A toy spacecraft's hull is split level, and the seam crosses its blunt nose. A round ornament should cover the middle of the seam there and stay on in play.

- Datum: the nose face at the seam, with the hole's axis on the seam. From there the face leans back, about 4° upward and 2° downward. From 7 mm above the seam it curves back faster.
- The hole is 3.7 mm across. From 2.8 to 4.0 mm deep, three crush ribs narrow it to 3.5 mm. Behind that it is free.
- Side trim begins 13 mm to either side of the axis.
- It may stand up to 4 mm proud of the nose.
- A child pushes it in by thumb, without glue. It carries no load beyond handling.
- Dry indoor and outdoor use.
- 100,000 a year.

The hole settles the back of this piece. A 3.6 mm peg clears the plain bore and is 0.1 mm tight on the ribs. It is 4.4 mm long with a 0.4 mm lead-in, so its full diameter reaches 4.0 mm, the end of the ribs.

The head is 15.2 mm across, which hides the middle of the seam and leaves 5.4 mm to the trim on either side. It stands 2.6 mm proud. Its edge rises 1 mm straight and then curves in to an 11 mm face, so there is no sharp corner at the front to catch a nail. The flat back touches the leaning nose only along the seam: its edge stands at least 0.5 mm off at the top and about 0.3 mm at the bottom, and a nail can still get under it there and prise the button off. So the back must be built up above and below the seam to follow the nose, until its edge lies on the hull all round. The peg's half of the mould can form this without slides. The button then has a top, which an arrow on the back, beside the peg, must show. The face is sunk 0.2 mm inside a narrow rim.

It is injection moulded in ABS. The mould parts at the flat back, with the peg in one half and the head in the other, and needs no slides.

CAD program (FreeCAD, mm):

```python
"""Nose button. Its back lies on z = 0."""

import math

import FreeCAD as App
import Part
from FreeCAD import Vector

LEAD_IN = 0.4
BUTTON_D, BUTTON_FACE_D, BUTTON_H, BUTTON_RIM = 15.2, 11, 2.6, 1.0
BUTTON_PEG_D = 3.6
BUTTON_PEG_L = 4.4


def rod(start, way, diameter, length, lead_in):
    """A round peg, post or core pin."""
    r = diameter / 2
    body = Part.makeCylinder(r, length - lead_in, start, way)
    tip = Part.makeCone(r, r - lead_in, lead_in, start + way * (length - lead_in), way)
    return body.fuse(tip)


edge, face = Vector(BUTTON_D / 2 - 0.05, 0, BUTTON_RIM), Vector(BUTTON_FACE_D / 2, 0, BUTTON_H)
outline = Part.makePolygon([
    face,
    Vector(face.x - 0.5, 0, BUTTON_H),
    Vector(face.x - 0.7, 0, BUTTON_H - 0.2),
    Vector(0, 0, BUTTON_H - 0.2),
    Vector(0, 0, 0),
    Vector(BUTTON_D / 2, 0, 0),
    edge,
])

# The rounded shoulder bulges outwards with a radius of 4
chord = face - edge
bulge = 4 - math.sqrt(4**2 - (chord.Length / 2) ** 2)
middle = (edge + face) * 0.5 + Vector(chord.z, 0, -chord.x).normalize() * bulge
shoulder = Part.Arc(edge, middle, face).toShape()

profile = Part.Face(Part.Wire(outline.Edges + [shoulder]))
button = profile.revolve(Vector(0, 0, 0), Vector(0, 0, 1), 360)
peg = rod(Vector(0, 0, 0), Vector(0, 0, -1), BUTTON_PEG_D, BUTTON_PEG_L, lead_in=LEAD_IN)

result = button.fuse(peg).removeSplitter()
Part.show(result)
```
